One of these closes each end of the heated fibre block in the base of a split tube furnace. It also holds the rods on which the heating coils hang. Positions are from the tube's axis.

- The heater block is 250 mm long, the tray 310 mm inside. Section to continue: 180 mm wide at the parting, 192 mm from 4.5 mm down, 80 mm deep.
- Quartz tube: 50 mm across, at least 1.5 mm clear.
- Four alumina rods, 6 × 285 mm, free to grow. Each lies 2 mm above its coil's axis; those axes are 51 mm out, at 30° and 57° each side of plumb.
- Links of 2 mm wire have their centres 3 mm beyond the heater block's face, 44 to 53 mm out. At one end two 2 mm leads drop plumb at ±38.3 mm, from 27.8 mm below the axis. None may touch the fibre.
- Wires at about 1000 °C, cavity up to 1200 °C.
- The same part for both ends; 600 a year.

The block insulates, carries four rods and gives the hot wires room. It is milled from alumina fibre board of the 1500 °C class, 30 mm thick to fill the tray. The 54 mm throat clears the tube by 2 mm.

The rod seats are 6.5 mm across and 20 mm deep. Between two seat floors there is 250 + 2 × 20 = 290 mm, so a 285 mm rod has 5 mm to grow. Alumina needs about 285 × 8·10⁻⁶ × 1200 = 2.7 mm. Seats of 6 mm would leave a 6 mm rod no play to slide in. Each rod lies on the bottom of its seat, so the seats' centres are 0.25 mm higher than the rods', which keeps the rods 2 mm above their coils' axes.

A curved pocket 9 mm deep, from 42 to 56 mm out, takes the links. Cold, the wire runs 2 mm from the heater block and 5 mm from the pocket's floor, and 21 mm of fibre still closes the end behind it. The seats go on 11 mm past the pocket's floor, and that length carries the rods, or 6 mm of it at their free ends.

The hot wires set the pocket's depth. The leads hold them at one end, so the links at the other, 256 mm away, move out by about 256 × 15·10⁻⁶ × 1200 = 4.6 mm. That leaves 0.4 mm to the floor. A pocket 6 mm deep would give the links only 2 mm, and they would touch it.

Two grooves, 6 mm wide, lead the wires down to the underside with 2 mm clear each side. Only one end has leads, but every block gets the grooves, so either end takes the same part.

The model, in OpenSCAD:

```openscad
// End block. The tube's axis is z, up is y, and the face against the heater block lies on z = 0.

$fn = 96;

SIDES = [-1, 1];
THIN = 1;
BLOCK_L = 250;
FACE_W = 180;
END_T = 30;
BLOCK_W = 192;
BLOCK_H = 80;
THROAT_R = 27;
ROW_ANGLES = [-57, -30, 30, 57];
ROW_R = 51;
// eight coils in series, four here and four in the lid: 24.8 m, 32.2 ohm, 1500 W cold and 1450 W hot at 220 V
COIL_WIRE = 1.2;
COIL_D = 11.2;
COIL_PITCH = 2.5;
COIL_TURNS = 88;
COIL_L = COIL_PITCH * COIL_TURNS;
COIL_BORE = COIL_D - COIL_WIRE;
CARRIER_D = 6;
CARRIER_SEAT = 20;
CARRIER_PLAY = 0.5;  // lets each rod slide in its seat as it grows
CARRIER_RISE = (COIL_BORE - CARRIER_D) / 2;  // each rod lies so far above its coil's axis, and the coil hangs on it, 0.8 clear of the heater block's fibre all round
ROD_D = 2;
ROD_LAP = 8;
ROD_OFF = (COIL_BORE - ROD_D) / 2;
ROD_X = BLOCK_L / 2 + 3;
ROD_LEG = ROD_X - COIL_L / 2 + ROD_LAP;
OUTER_ROW = polar(ROW_R, ROW_ANGLES[3] - 90);
OUTER_LAP = OUTER_ROW - [ROD_OFF, 0];
LEAD_SKEW = 1.5;  // each lead veers off its coil's line, to pass the alumina rod
LEAD_Z = -OUTER_LAP[1];
LEAD_Y = OUTER_LAP[0] - polar(ROD_LEG - ROD_LAP, LEAD_SKEW)[1];
// in the end blocks
POCKET_R = [42, 56];
POCKET_T = 9;  // the links move 4.6 towards its floor when hot
LEAD_GROOVE = 6;
STRIP_Z = 3.5;
SHOULDER_Z = STRIP_Z + THIN;
BASE_SEATS = [for (angle = ROW_ANGLES) [0, CARRIER_RISE + CARRIER_PLAY / 2] + polar(ROW_R, angle - 90)];  // each rod lies on the bottom of its seat

eps = 0.01;

function polar(radius, angle) = radius * [cos(angle), sin(angle)];

// Holes along z at each place, as far as reach to both sides.
module holes(places, d, reach) {
    for (place = places)
        translate(place)
            cylinder(d = d, h = 2 * reach, center = true);
}

// The heater block's section, with a shoulder along each side, SHOULDER_Z below the parting.
module fibre_section() {
    translate([-FACE_W / 2, -BLOCK_H])
        square([FACE_W, BLOCK_H]);
    translate([-BLOCK_W / 2, -BLOCK_H])
        square([BLOCK_W, BLOCK_H - SHOULDER_Z]);
}

module link_pocket() {
    start = ROW_ANGLES[0] - 90;
    end = ROW_ANGLES[3] - 90;
    steps = 38;
    step = (end - start) / steps;

    polygon(concat(
        [for (i = [0:steps]) polar(POCKET_R[1], start + i * step)],
        [for (i = [steps:-1:0]) polar(POCKET_R[0], start + i * step)]
    ));
    for (angle = [start, end])
        rotate(angle)
            translate([(POCKET_R[0] + POCKET_R[1]) / 2, 0])
                circle(d = POCKET_R[1] - POCKET_R[0]);
}

difference() {
    linear_extrude(END_T)
        fibre_section();

    holes([[0, 0]], 2 * THROAT_R, END_T + eps);

    // room for links and leads
    translate([0, 0, -eps])
        linear_extrude(POCKET_T + eps) {
            link_pocket();
            for (s = SIDES)
                translate([s * LEAD_Y - LEAD_GROOVE / 2, -BLOCK_H - eps])
                    square([LEAD_GROOVE, BLOCK_H - LEAD_Z + eps]);
        }

    holes(BASE_SEATS, CARRIER_D + CARRIER_PLAY, CARRIER_SEAT);
}
```
